The top plate of a small hot-air engine's chamber carries all the works and sheds their heat to the room.

Positions run forwards from the plate's centre:

- At 0: a stem guide with an M5 x 0.5 spigot. At 31.3 mm: a cylinder base with an M10 x 0.5 spigot. Both spigots are 2.66 mm long.
- At 13 mm: a 15 mm column, held from below by two countersunk M3 x 6 screws (ISO 7046) at 9.5 and 16.5 mm.
- All three seal on the upper face with O-rings.
- Seven 3 mm pillars with 4.2 mm heads drop in from above, evenly spaced on a 42 mm radius, the first straight to the rear. Each pulls down with 15 N.
- A tube of 74 mm bore and 80 mm outside seals against the underside.
- A moving disc rises to 1.4 mm below the underside, so nothing may stand proud there.
- Up to 60 g and 105 mm across.
- 1,000 a year.

Aluminium spreads the heat and keeps the plate to about 46 g. It is laser cut from sheet, then drilled, tapped, countersunk and black anodised. At 92 mm across, its upper face gives the room roughly 0.07 W per degree.

The thickness equals the spigots' length, 2.66 mm, so both end flush with the underside and the moving disc clears them. The M3 heads are let in flush for the same reason. Their 6.3 mm countersinks leave a land of 1.2 mm, and the screws still reach 3.3 mm into the column.

The pillar holes are 3.1 mm, an easy drop-in fit. They lie outside the tube, so they need no seal. The M10 hole ends 36.3 mm from the centre, just inside the tube's 37 mm bore radius. The upper face is left flat round the three fittings, because their O-rings seal on it.

CAD program (CadQuery, mm):

```python
"""Cold plate."""

from math import cos, radians, sin
import cadquery as cq

M2 = 2
M3 = 3
CLEAR, SINK = {M2: 2.4, M3: 3.4}, {M2: 4.4, M3: 6.3}  # seats for ISO 7046 heads
PLATE_D = 92
PLATE_T = 2.66
PLATE_BEVEL = 0.5
PILLARS = 7
PILLAR_R = 42
PILLAR_HOLE = 3.1
GLAND_THREAD = 5
BASE_THREAD = 10
COLUMN_D = 15
COLUMN_Y = -13
COLUMN_SCREWS = 7
DISC_T = 2.28
HUB_T = 4
WHEEL_GAP = 0.5
HOOK_OFFSET = 2
BUSH_SHOULDER = 1.5
JOURNAL_L = 1
EYE_AT = BUSH_SHOULDER + JOURNAL_L / 2


def polar(r, angle):
    return r * cos(radians(angle)), r * sin(radians(angle))


DISC_Y = COLUMN_Y - COLUMN_D / 2 - WHEEL_GAP
HUB_Y = DISC_Y - DISC_T
CYLINDER_Y = HUB_Y - HUB_T - EYE_AT - HOOK_OFFSET
PILLAR_AT = [polar(PILLAR_R, 90 + k * 360 / PILLARS) for k in range(PILLARS)]

plate = (
    cq.Workplane("XY")
    .circle(PLATE_D / 2)
    .extrude(PLATE_T)
    .edges("%CIRCLE")
    .chamfer(PLATE_BEVEL)
    .faces(">Z")
    .workplane(origin=(0, 0, 0))
    .pushPoints(PILLAR_AT)
    .hole(PILLAR_HOLE)
    .pushPoints([(0, 0)])
    .hole(GLAND_THREAD)
    .pushPoints([(0, CYLINDER_Y)])
    .hole(BASE_THREAD)
    .faces("<Z")
    .workplane(origin=(0, COLUMN_Y, 0))
    .pushPoints([(0, side * COLUMN_SCREWS / 2) for side in (-1, 1)])
    .cskHole(CLEAR[M3], SINK[M3], 90)
)

result = plate
```
